- Houses the board that gathers a stage's switch and sensor signals, 24 V at most.
- Datum: middle of the box's back on the tray's floor; y outward, z up.
- It stands in the corner of a bent sheet tray with a 1.5 mm inside radius. M3 slot nuts lie behind the tray's back, anywhere at z 13.
- Board: 48 x 36 mm, on 2 mm spacers, with M2.5 screws at ±10 and ±14 mm from its middle.
- One M12 x 1 panel socket, 14 mm across flats, faces outward.
- Two 3 mm leads enter at each end through bought rubber grommets, 27 mm wide, made for a 3 mm wall and slid in from above.
- A sheet lid, 1.5 mm thick, with M2.5 screws whose heads are 1.4 mm high.
- Room: 160 long, 55 deep, 24 high with lid and screws.
- Indoor dust. 400 a year.

Walls of different thickness and threads on three faces suit milling from solid 6061-T6. At 400 a year a casting die would not pay.

The body is 120 x 48 x 20 mm; with lid and screw heads it reaches 22.9 mm. Front and back walls are 5 mm thick, so the front holds the M12 x 1 thread and both take the lid's screws. The end walls are 3 mm, as the grommets need, with notches 27 mm wide from z 7 to the top. The 5 mm floor is tapped right through for the board's screws.

Inside corners have a 3.5 mm radius, for an ordinary end mill. An ear at each end, 14 mm long and 2 mm thick, takes an M3 screw into the slot nuts, so the box is fixed without opening it. A 1.2 mm chamfer along the lower back edge makes room for the tray's bend.

The part in FreeCAD (millimetres):

```python
"""Connector box."""

import math
import FreeCAD as App
import Part
from FreeCAD import Vector

PITCH = {2.5: 0.45, 3: 0.5, 4: 0.7, 5: 0.8, 6: 1, 8: 1, 12: 1}
CLEAR = {2.5: 2.7, 3: 3.4, 4: 4.3, 5: 5.5}
MOUTH, DRILL_POINT = 0.3, 140
SLOT_LOW = 14.5
PCB_TAP = (2.5, None)  # d, depth
SHEET_T = 1.5
BOX_L = 120
BOX_W = 48
BOX_H = 20
BOX_FLOOR = 5
BOX_WALL, BOX_END, BOX_R, BOX_EAR_L, BOX_EAR_T, BOX_CHAMFER = 5, 3, 3.5, 14, 2, 1.2
BOX_SCREW_XS = [e * (BOX_L / 2 + BOX_EAR_L - 5.5) for e in (-1, 1)]
LID_SCREWS, LID_TAP = [(e * 53, y) for e in (-1, 1) for y in (BOX_WALL / 2, BOX_W - BOX_WALL / 2)], (2.5, 6)
ENTRY_W = 27
ENTRY_Z = 7
SOCKET_Z = 12
SOCKET_X = -40
SOCKET_TAP = (12, None)
JUNCTION_X = 6
JUNCTION_HOLES = [(e * 10, s * 14) for e in (-1, 1) for s in (-1, 1)]


def pilot(d, depth):
    """Diameter and full depth of the drill that goes before a tap."""
    return round(d - PITCH[d] + 0.001, 1 if d > 3 else 2), depth + 2 * PITCH[d]


def point_length(d):
    return d / 2 / math.tan(math.radians(DRILL_POINT / 2))


def turned(outline):
    """A solid about z from its (radius, z) outline."""
    points = [Vector(r, 0, z) for r, z in outline]
    face = Part.Face(Part.makePolygon(points + points[:1]))
    return face.revolve(Vector(0, 0, 0), Vector(0, 0, 1), 360)


def sink(part, hole, normal, places, through=None, mouth=MOUTH):
    """Cuts tapped holes into the part, against the normal."""
    hole_d, hole_depth = hole
    r = hole_d / 2
    if hole_depth is None:
        outline = [(r + mouth, 0), (r, -mouth), (r, -through), (0, -through)]
    else:
        d, depth = pilot(hole_d, hole_depth)
        outline = [(r + mouth, 0), (r, -mouth), (r, -hole_depth), (d / 2, -hole_depth), (d / 2, -depth), (0, -depth - point_length(d))]
    cutter = turned([(0, 0), *outline])
    turn = App.Rotation(Vector(0, 0, 1), normal)
    for place in places:
        tool = cutter.copy()
        tool.Placement = App.Placement(Vector(*place), turn)
        part = part.cut(tool)
    return part


def drill(part, d, normal, places, depth):
    """Cuts plain holes into the part, against the normal."""
    for place in places:
        part = part.cut(Part.makeCylinder(d / 2, depth, Vector(*place), normal * -1))
    return part


def uprights(shape):
    """The edges parallel to z."""
    return [e for e in shape.Edges if e.BoundBox.XLength < 0.01 and e.BoundBox.YLength < 0.01]


TOP = Vector(0, 0, 1)
UNDER = Vector(0, 0, -1)
FAR = Vector(0, 1, 0)
EAR_HOLES = [(x, SLOT_LOW - SHEET_T) for x in BOX_SCREW_XS]

box = Part.makeBox(BOX_L, BOX_W, BOX_H, Vector(-BOX_L / 2, 0, 0))
ears = Part.makeBox(BOX_L + 2 * BOX_EAR_L, BOX_EAR_T, BOX_H, Vector(-BOX_L / 2 - BOX_EAR_L, 0, 0))
box = box.fuse(ears).removeSplitter()
corners = [e for e in uprights(box)
           if abs(abs(e.CenterOfMass.x) - BOX_L / 2) < 0.01 and e.CenterOfMass.y > 0.01]
box = box.makeFillet(BOX_R, corners)
front = [e for e in box.Edges if abs(e.CenterOfMass.y) < 0.01 and abs(e.CenterOfMass.z) < 0.01]
box = box.makeChamfer(BOX_CHAMFER, front)

pocket = Part.makeBox(BOX_L - 2 * BOX_END, BOX_W - 2 * BOX_WALL, BOX_H,
                      Vector(-BOX_L / 2 + BOX_END, BOX_WALL, BOX_FLOOR))
box = box.cut(pocket.makeFillet(BOX_R, uprights(pocket)))
box = box.cut(Part.makeBox(BOX_L, ENTRY_W, BOX_H, Vector(-BOX_L / 2, (BOX_W - ENTRY_W) / 2, ENTRY_Z)))

box = drill(box, CLEAR[3], FAR, [(x, BOX_EAR_T, z) for x, z in EAR_HOLES], BOX_EAR_T)
box = sink(box, SOCKET_TAP, FAR, [(SOCKET_X, BOX_W, SOCKET_Z)], through=BOX_WALL)
box = sink(box, LID_TAP, TOP, [(x, y, BOX_H) for x, y in LID_SCREWS])
box = sink(box, PCB_TAP, UNDER, [(JUNCTION_X + x, BOX_W / 2 + y, 0) for x, y in JUNCTION_HOLES], through=BOX_FLOOR)

result = box
Part.show(result)
```
